Low in each rear corner of a driverless pallet truck, one of these ties the frame together and carries a caster pushing up with as much as 2.2 kN, its wheel trailing 30 mm. From the frame wall's face (x = 0) and the truck's centreline (y = 0), it meets the side plate at y = 372 up to x = 235 and a rib at y = 202.5 from x = 155 to 260, and holds the caster by M8 threads on an 80 x 60 mm pattern at (50, 330), a scanner of 0.7 kg with M5 threads on a 56 mm square at (365, 290), and two M6 pillars for the bumper cover at (365, 222) and (296, 305). The lift lever swings inside y = 228 as far as x = 75, the cover's corner leaves a radius of 235 about (228, 175), and leads pass upward at (180, 300); 300 a year, left and right.

Left and right are mirror images, so a flat plate with plain through features can serve both: the second is simply turned over. That rules out countersinks and one-sided steps. It is laser-cut from 12 mm S355, with the small holes drilled.

The caster sets the thickness. At worst its wheel trails inward, 72 mm from the side plate: 2.2 kN x 72 mm = 158 Nm. If only 100 mm of plate resists it, 12 mm sees 66 MPa. The thickness also gives the pillars' M6 studs a full 10 mm of thread.

The inner edge stays at y = 233.5 beside the lever, then slants in to the rib. Beyond the rib the plate runs on to carry the scanner, with its outer corners cut back and rounded to stay inside the cover. Two screws on a diagonal hold the scanner, and a 26 mm hole takes the leads with a grommet.

The model, in build123d:

```python
"""Foot plate. It ties wall, side and rib together, and carries a caster and a scanner. Drawn for the far side (+y); the near one is turned over.

The frame wall's face, the brief's x = 0, lies at x = 420 here; z = 0 is halfway through the plate.
"""

import math
from build123d import *

SIDES = (-1, 1)  # near, far
CLEAR = {3: 3.4, 4: 4.5, 5: 5.5, 6: 6.6, 8: 9, 10: 11, 12: 13.5}
LOOM_WAY = 26
FORK_Y = 192.5
SIDE_PLAY = 2
EYE_W = 30
LUG_T = 15
CLEVIS_GAP = EYE_W + 2 * SIDE_PLAY
LUG_Y = (CLEVIS_GAP + LUG_T) / 2  # each cheek of a clevis from its middle
CLEVIS_W = 2 * LUG_Y + LUG_T
LINK_T = 20
FRAME_W = 760
FRAME_T = 8
FRAME_IN = FRAME_W / 2 - FRAME_T
WALL_X = 420
FOOT_T = 12
LEG_X0 = 600
CASTER_X = 470
CASTER_Y = 330
CASTER_HOLES = (80, 60)
SCANNER_X, SCANNER_Y, SCANNER_HOLES = 785, 290, 56
PILLARS = [(785, 222), (716, 305)]


def grid(size, middle=(0, 0)):
    return [(middle[0] + a * size[0] / 2, middle[1] + b * size[1] / 2) for a in SIDES for b in SIDES]


def rounded(corners, close=True):
    """A wire through corners (u, v); a corner (u, v, r) is rounded."""
    points, stops = [Vector(*c[:2]) for c in corners], []
    for k, corner in enumerate(corners):
        p = points[k]
        if len(corner) < 3:
            stops.append((p, None, p))
            continue
        a, b = (points[k - 1] - p).normalized(), (points[(k + 1) % len(points)] - p).normalized()
        half, r = math.acos(a.dot(b)) / 2, corner[2]
        stops.append((p + a * (r / math.tan(half)), p + (a + b).normalized() * (r / math.sin(half) - r), p + b * (r / math.tan(half))))
    edges = []
    for k, (start, middle, end) in enumerate(stops):
        if middle is not None:
            edges.append(Edge.make_three_point_arc(start, middle, end))
        following = stops[(k + 1) % len(stops)][0]
        if (close or k + 1 < len(stops)) and (following - end).length > 1e-6:
            edges.append(Edge.make_line(end, following))
    return Wire(edges)


class Outline(BaseSketchObject):
    """A polygon whose corners (u, v, r) are rounded."""

    def __init__(self, *corners, mode=Mode.ADD):
        super().__init__(Face(rounded(corners)), mode=mode)


class Holes(BaseSketchObject):
    """Round holes of one diameter."""

    def __init__(self, d, *centres):
        faces = [Face(Wire.make_circle(d / 2, Plane((*c, 0)))) for c in centres or [(0, 0)]]
        super().__init__(Compound(faces), mode=Mode.SUBTRACT)


SCANNER_SCREWS = grid((SCANNER_HOLES, SCANNER_HOLES), (SCANNER_X, SCANNER_Y))[1:3]
SCANNER_WAY = (600, 300)

rib, clear = FORK_Y + LINK_T / 2, FORK_Y + CLEVIS_W / 2 + 9
with BuildPart() as part:
    with BuildSketch():
        Outline((WALL_X, clear), (520, clear, 10), (LEG_X0 - 25, rib), (815, rib, 15), (838, 300, 30), (775, 362, 40), (655, FRAME_IN), (WALL_X, FRAME_IN))
        Holes(CLEAR[8], *grid(CASTER_HOLES, (CASTER_X, CASTER_Y)))
        Holes(CLEAR[5], *SCANNER_SCREWS)
        Holes(6, *PILLARS)
        Holes(LOOM_WAY, SCANNER_WAY)
    extrude(amount=FOOT_T / 2, both=True)

result = part.part
```
